- Task: link a hand-turned fin on top of a drone's canopy to a keyhole in the deck below, and keep the battery tray from sliding.
- Datum: the deck's underside, z = 0, upward; mm.
- Deck: 1.5 thick, with an 8.6 hole, a keyhole 18 × 5 and, square to it, a detent 2 wide.
- Tray: 1.5 thick, on the deck, with a slot 19 × 9.5 for the latch, its length along the keyhole. At 45° of pitch it pushes sideways with 73 N.
- Canopy's guide: bore 8.4. At z 6.5 it has notches that stop a 3 mm cross member, parallel to the one in the detent, at both ends of a quarter turn.
- Fin: bore 8.3, closed at z 150.7. Its 3.3 cross hole is at z 146.5, square to the other two.
- A spring lifts the fin with about 17 N; it is pressed down 1.5 to turn.
- 60 a year.

A bayonet machined in one piece would need bar as thick as its cross members are long, nearly all of it cut away. I use plain 8 mm bar with three 3 mm cross holes for spring pins, which go in as the latch is assembled.

The lowest hole is 1.1 mm under the deck, where a 3 mm pin settles into the 2 mm detent. The second, at 6.5 mm, serves the guide's stops. The third takes the fin's pin and is drilled square to the others, so the fin shows whether the latch is shut.

The bar is 156 mm long. It ends 4.5 mm below the lowest hole and 4 mm above the highest. The lower end has a 1 mm chamfer to find the deck's hole.

The loads are small: 73 N over 50 mm² is 1.5 MPa of shear. Drawn 7075-T6 needs only facing and drilling, and its holes don't wear oval under the pins.

The part in OpenSCAD (millimetres):

```openscad
// Latch shaft, at its height in the drone: the deck's underside is z = 689.5 here.

$fn = 96;
eps = 0.01;

BODY_Z1 = 689;
DECK_T = 1.5;
DECK_BOND = 0.5;
BAY_Z1 = BODY_Z1 + DECK_BOND;
TOP_DECK_Z = BAY_Z1 + DECK_T;
TRAY_T = 1.5;
LATCH_D = 8;
LATCH_PIN_D = 3;
DETENT_W = 2;
FIN_Z = 831;
FIN_PIN_H = 5;
GUIDE_PIN_H = 3.5;

LATCH_PIN_Z = BAY_Z1 - sqrt(pow(LATCH_PIN_D, 2) - pow(DETENT_W, 2)) / 2;
LATCH_ENDS = [LATCH_PIN_Z - 4.5, FIN_Z + FIN_PIN_H + 4];
GUIDE_PIN_Z = TOP_DECK_Z + TRAY_T + GUIDE_PIN_H;

r = LATCH_D / 2;
low = LATCH_ENDS[0];
high = LATCH_ENDS[1];

module pin_hole() {
    cylinder(d = LATCH_PIN_D, h = LATCH_D + 2 * eps, center = true);
}

difference() {
    rotate_extrude()
        polygon([[0, low], [r - 1, low], [r, low + 1], [r, high - 0.5], [r - 0.5, high], [0, high]]);

    for (z = [LATCH_PIN_Z, GUIDE_PIN_Z])
        translate([0, 0, z])
            rotate([90, 0, 0])
                pin_hole();

    translate([0, 0, FIN_Z + FIN_PIN_H])
        rotate([0, 90, 0])
            pin_hole();
}
```
